- The outer half of a thigh cuff that ties a leg strut to its wearer. A separate flap closes the inner half.
- Datum: the cuff's mid-height at the strut.
- A rigid saddle, 88 mm high, clamps it there with two M4 screws, 25 mm above and below the datum, under 12 mm washers.
- Behind the leg the flap brings two button studs with 3 mm necks, 21 mm above and below mid-height.
- In front a lace draws the flap toward the saddle. Its gap is 30 mm wide in the middle setting and can change by 30 mm either way; the lace must not press on the leg.
- Thighs from 410 to 555 mm round must fit.
- Pull: about 80 N, shared by the two studs.
- Worn over trousers, in rain and sweat; a foam pad is glued inside.
- 200 each year.

It must bend round a leg but not tear at its holes, so I cut it flat from 1.5 mm fabric.

The girth range is 145 mm, and the lace covers about 60 of it. Seven pairs of 3 mm stud holes, 15 mm apart, add 90 mm. The steps are much finer than the lace's travel, so the sizes between have a setting with lace in hand. Together they give 150 mm, so at 410 and at 555 mm only 2 or 3 mm of lace travel is left. Each stud pulls 40 N on 3 × 1.5 mm of cloth, about 9 MPa. Some 14 mm of cloth follows the last pair.

The foam pad is glued in except for its rear 60 mm, where the flap slips between pad and band. The flap lies inside the band there, and the pad runs about 3 mm past the second pair of holes from the strut. Glued to its end, it would keep the studs out of the two pairs nearest the strut, and thighs under about 437 mm wouldn't fit. In the smallest setting the flap reaches about 37 mm under the pad. With its own foam it is 6.5 mm thick, so the other 23 mm let the pad rise over its end without peeling.

The band is 132 mm high at the strut, to spread the saddle's push, and 92 mm behind the leg, where the knee bends and the calf comes near. Two 4.5 mm holes take the clamp screws.

In front it runs on past the saddle as a tongue, about 100 mm high at its end, and lies under the lace. The end corners are rounded to 8 mm so they don't curl or catch.

The model, in build123d:

```python
"""Thigh band."""

import math
from collections import namedtuple
from build123d import *

SIDES = (-1, 1)
CLEAR = {3: 3.4, 4: 4.5, 5: 5.5, 6: 6.6}
HOUSING_IN = 18
WEB_T = 1
SHELL_T = 1.5
Cuff = namedtuple("Cuff", "z front rear depth round_rear round_front widths wing")
THIGH_CUFF = Cuff(625, -74, 95, 150, 70, 55, (122, 132, 98, 98, 108, 116), 68)
SADDLE_T = 3
CUFF_SCREWS = (-25, 25)
CUFF_SLANT = 50
CUFF_STUDS = (-21, 21)
CUFF_SHOULDER, CUFF_NOSE = (59, 30), 25  # the corners at each end of the slanted face: behind the front, and radius; radius
CUFF_SIZES = range(-45, 46, 15)
Z = Vector(0, 0, 1)
sin, cos, tan = (lambda a, f=f: f(math.radians(a)) for f in (math.sin, math.cos, math.tan))
Strap = namedtuple("Strap", "path width t corner holes", defaults=(WEB_T, 0, ()))  # holes: (straight, along it, across, d)


def on(arc, heading, run=0):
    """Where a line with that heading touches an arc, or so far beyond."""
    x, y, r = (*arc, 0)[:3]
    return x + r * sin(heading) + run * cos(heading), y - r * cos(heading) + run * sin(heading)


def arc_at(point, heading, r):
    """The arc that leaves a point with that heading."""
    return point[0] - r * sin(heading), point[1] + r * cos(heading), r


def wider(arc, by):
    return arc[0], arc[1], arc[2] + math.copysign(1, arc[2]) * by


def route(path):
    """A path's straights (start, heading, length) and the turns (angle, radius) between them."""
    arcs, straights = [(*p, 0)[:3] for p in path], []
    for a, b in zip(arcs, arcs[1:]):
        far, step = math.dist(a[:2], b[:2]), b[2] - a[2]
        heading = math.degrees(math.atan2(b[1] - a[1], b[0] - a[0]) - math.asin(step / far))
        straights.append((on(a, heading), heading, math.sqrt(far**2 - step**2)))
    ways = [math.copysign(1, arc[2]) for arc in arcs[1:-1]]
    return straights, [(way * (way * (b[1] - a[1]) % 360), abs(arc[2])) for way, a, b, arc in zip(ways, straights, straights[1:], arcs[1:])]


def spot(path, straight, along, z=0):
    """The plane on a straight of a path, or on the arc before or after it: x along it, z to its left."""
    start, heading, length = route(path)[0][straight]
    point, past = on(start, heading, along), min(along, 0) + max(along - length, 0)
    if past:
        arc = path[straight + (past > 0)]
        heading += math.degrees(past / arc[2])
        point = on(arc, heading)
    return Plane((*point, z), x_dir=(cos(heading), sin(heading), 0), z_dir=(-sin(heading), cos(heading), 0))


def band(path, t):
    """The edge view of a strap."""
    straights, turns = route(path)
    with BuildSketch() as sketch:
        with BuildLine():
            for side in (-t / 2, t / 2):
                for start, heading, length in straights:
                    Line(on((*start, side), heading), on((*start, side), heading, length))
                for (x, y, r), (_, heading, _), (angle, _) in zip(path[1:], straights, turns):
                    ThreePointArc(*(on((x, y, r + side), heading + angle * part) for part in (0, 0.5, 1)))
            for (start, heading, length), part in ((straights[0], 0), (straights[-1], 1)):
                Line(*(on((*start, side), heading, length * part) for side in (-t / 2, t / 2)))
        make_face()
    return sketch.sketch


def blend(a, b, part):
    return a + (b - a) * part * part * (3 - 2 * part)


def folded(start, t, flats, bends):
    """A strap of flats (length, width) and bends (angle, radius, skew) that begins on a plane; its width blends through each bend."""
    def edge_on(place, width, skew):
        return Wire.make_polygon([(place * Pos(y * tan(skew), y, z)).position for y, z in ((-width / 2, -t / 2), (width / 2, -t / 2), (width / 2, t / 2), (-width / 2, t / 2))])

    place, skews, parts = start.location, [0, *(b[2] for b in bends), 0], []
    for k, (length, width) in enumerate(flats):
        corners = [(x + y * tan(skew), y) for x, y, skew in ((0, -width / 2, skews[k]), (length, -width / 2, skews[k + 1]), (length, width / 2, skews[k + 1]), (0, width / 2, skews[k]))]
        parts.append(Solid.extrude(Face(Wire.make_polygon([(x, y, -t / 2) for x, y in corners])), Z * t).moved(place))
        place = place * Pos(length, 0, 0)
        if k < len(bends):
            angle, r, skew = bends[k]
            axis, creep = Pos(0, 0, math.copysign(r, angle)) * Rot(0, 0, -skew), r * math.radians(abs(angle)) * tan(skew)
            stations = [place * axis * Pos(0, creep * i / 8, 0) * Rot(0, -angle * i / 8, 0) * axis.inverse() for i in range(9)]
            parts.append(Solid.make_loft([edge_on(p, blend(width, flats[k + 1][1], i / 8), skew) for i, p in enumerate(stations)]))
            place = stations[-1]
    return parts[0].fuse(*parts[1:], tol=1e-4)


def unrolled(strap):
    """A strap's flats and bends."""
    straights, turns = route(strap.path)
    widths = strap.width if isinstance(strap.width, tuple) else [strap.width] * len(straights)
    return [(s[2], w) for s, w in zip(straights, widths)], [(angle, r, 0) for angle, r in turns]


CUFF_FACE = HOUSING_IN + SADDLE_T
SLANT_RUN = (CUFF_SHOULDER[0] - CUFF_NOSE + (CUFF_NOSE - CUFF_SHOULDER[1]) * sin(CUFF_SLANT)) / cos(CUFF_SLANT)


def cuff_arcs(cuff, out):
    """The five corners of a cuff, at a distance outside its band."""
    inner, rear, slant = CUFF_FACE + cuff.depth, cuff.rear - cuff.round_rear, 360 - CUFF_SLANT
    first = (cuff.front + CUFF_SHOULDER[0], CUFF_FACE + CUFF_SHOULDER[1], CUFF_SHOULDER[1])
    arcs = [first, (rear, CUFF_FACE + cuff.round_rear, cuff.round_rear), (rear, inner - cuff.round_rear, cuff.round_rear),
            (cuff.front + cuff.round_front, inner - cuff.round_front, cuff.round_front), arc_at(on(first, slant, -SLANT_RUN), slant, CUFF_NOSE)]
    return [wider(arc, out) for arc in arcs]


def cuff_band(cuff):
    """The outer half: a tongue under the lace in front, and behind a lap with two rows of holes for the flap's studs."""
    (first, rear, last, _, nose), (slant, side, back, _, front, _) = cuff_arcs(cuff, -SHELL_T / 2), cuff.widths
    middle, lap = cuff.depth / 2 - cuff.round_rear, 90 + math.degrees(CUFF_SIZES[-1] / cuff.round_rear)
    holes = [(2, -first[0], z, CLEAR[4]) for z in CUFF_SCREWS] + [(3, middle + size, z, 3) for size in CUFF_SIZES for z in CUFF_STUDS]
    return Strap([on(nose, 270, -10), nose, first, rear, last, on(last, lap, 10)], (front - 8, slant, side, back - 6, back - 6), SHELL_T, 8, holes)


# The foam pad's rear 60 stays unglued, so that the flap's studs reach the two pairs of holes nearest the strut.
strap = cuff_band(THIGH_CUFF)

with BuildPart() as part:
    if isinstance(strap.width, tuple):
        add(folded(spot(strap.path, 0, 0), strap.t, *unrolled(strap)))
    else:
        extrude(band(strap.path, strap.t), amount=strap.width / 2, both=True)
    if strap.corner:
        ends = [(*strap.path[k][:2], s * unrolled(strap)[0][k][1] / 2) for k in (0, -1) for s in SIDES]
        fillet([min(part.edges(), key=lambda edge: (edge.center() - Vector(end)).length) for end in ends], strap.corner)
    for straight, along, z, d in strap.holes:
        with Locations(spot(strap.path, straight, along, z).location):
            Cylinder(d / 2, strap.t + 0.1, mode=Mode.SUBTRACT)

result = part.part
```
